At the top of each upright coolant rail, air has to collect and leave through a vent. This part closes the tube there and carries the vent's port. One design must fit both the supply and the return rail.

The tube is 304 stainless, 38.1 mm square with outer corners of 2 mm radius and a 32.1 mm square bore. On the return rail a sensor port opens through one side of the tube, 14.3 mm across and centred 18 mm from the tube's end; don't cover it.

The vent needs an ISO 11926-1 port, 9/16-18 UNF-2B, on the tube's axis: a 25 mm spot face, full thread to 12.7 mm below it, and a sealing cone 15.6 mm across, 12 degrees a side, 2.5 mm deep.

Expect 20.7 bar at proof and water-glycol at up to 65 °C. The joint must be helium-tight. 1,200 a year.

Two lengths pull against each other here. The vent wants 12.7 mm of port, while the sensor's opening begins 10.9 mm from the tube's end. A spigot 10.5 mm long stops just short of it. With the 3 mm flange, less a spot face 0.5 mm deep, the port is 13 mm deep and threaded through.

The spigot is 31.5 mm square. It nearly fills the bore, so air meets a flat ceiling with the port in its middle and has only a 0.3 mm gap to hide in. The flange overlaps the tube by 0.3 mm all round, as metal for the sealing weld.

It is investment cast in 304, to weld to the tube. With so small a port the casting is heavy: its corners are 13.5 mm thick and freeze late. The foundry feeds them through the flat outer face, so that the thread is cut in sound metal. The port is machined after welding.

The model, in FreeCAD:

```python
"""End cap."""

import FreeCAD as App
import Part
from FreeCAD import Vector
from math import radians, tan

SIDE, CORNER = 38.1, 2
WALL = 3  # the bore's corners are drawn sharp
BORE = SIDE - 2 * WALL
PORT_MAJOR, PORT_SPOT = 14.29, 25  # 9/16-18, ISO 11926-1, for the vent
SEAT_D, SEAT_ANGLE, SEAT_DEPTH = 15.6, 12, 2.5
SPOT_DEPTH = 0.5
EDGE = 0.3  # chamfers
FLANGE, PROUD, RIM_R = 3, 0.3, 1.5  # the rounded rim stands over the tube and is fused into the seam
CAP_SIDE, CAP_CORNER = SIDE + 2 * PROUD, CORNER + PROUD
SPIGOT_SIDE, SPIGOT_CORNER, ROOT_R = BORE - 0.6, 2, 0.5
END_SPIGOT = 10.5


def seat_radius(depth):
    """Radius of the sealing cone at a depth below its face."""
    return SEAT_D / 2 - depth * tan(radians(SEAT_ANGLE))


def port_section(face, back):
    """Half section of the port's bore: sealing cone and 45 degree step, then the through thread."""
    r = PORT_MAJOR / 2
    foot_r, foot_z = seat_radius(SEAT_DEPTH), face - SEAT_DEPTH
    return [
        (0, face),
        (SEAT_D / 2, face),
        (foot_r, foot_z),
        (r, foot_z - (foot_r - r)),
        (r, back),
        (0, back),
    ]


def rounded_block(side, height, corner, z):
    """Square block centred on the Z axis, standing on z, with its upright edges rounded."""
    block = Part.makeBox(side, side, height, Vector(-side / 2, -side / 2, z))
    upright = [e for e in block.Edges if e.BoundBox.ZLength > height / 2]
    return block.makeFillet(corner, upright)


spigot = rounded_block(SPIGOT_SIDE, END_SPIGOT, SPIGOT_CORNER, -END_SPIGOT)
spigot = spigot.makeChamfer(EDGE, [e for e in spigot.Edges if e.BoundBox.ZMax < -END_SPIGOT + 0.1])

points = [Vector(r, 0, z) for r, z in port_section(FLANGE - SPOT_DEPTH, -END_SPIGOT)]
profile = Part.Face(Part.makePolygon(points + points[:1]))
port = profile.revolve(Vector(0, 0, 0), Vector(0, 0, 1), 360)

cap = rounded_block(CAP_SIDE, FLANGE, CAP_CORNER, 0)
cap = cap.makeFillet(RIM_R, [e for e in cap.Edges if e.BoundBox.ZMin > FLANGE - 0.1])
cap = cap.fuse(spigot).removeSplitter()

# the root fillet runs round the spigot where it meets the flange
reach = SPIGOT_SIDE / 2 + 0.5
root = App.BoundBox(-reach, -reach, -0.1, reach, reach, 0.1)
cap = cap.makeFillet(ROOT_R, [e for e in cap.Edges if root.isInside(e.BoundBox)])

spot = Part.makeCylinder(PORT_SPOT / 2, SPOT_DEPTH, Vector(0, 0, FLANGE - SPOT_DEPTH))

result = cap.cut(spot).cut(port)
Part.show(result)
```
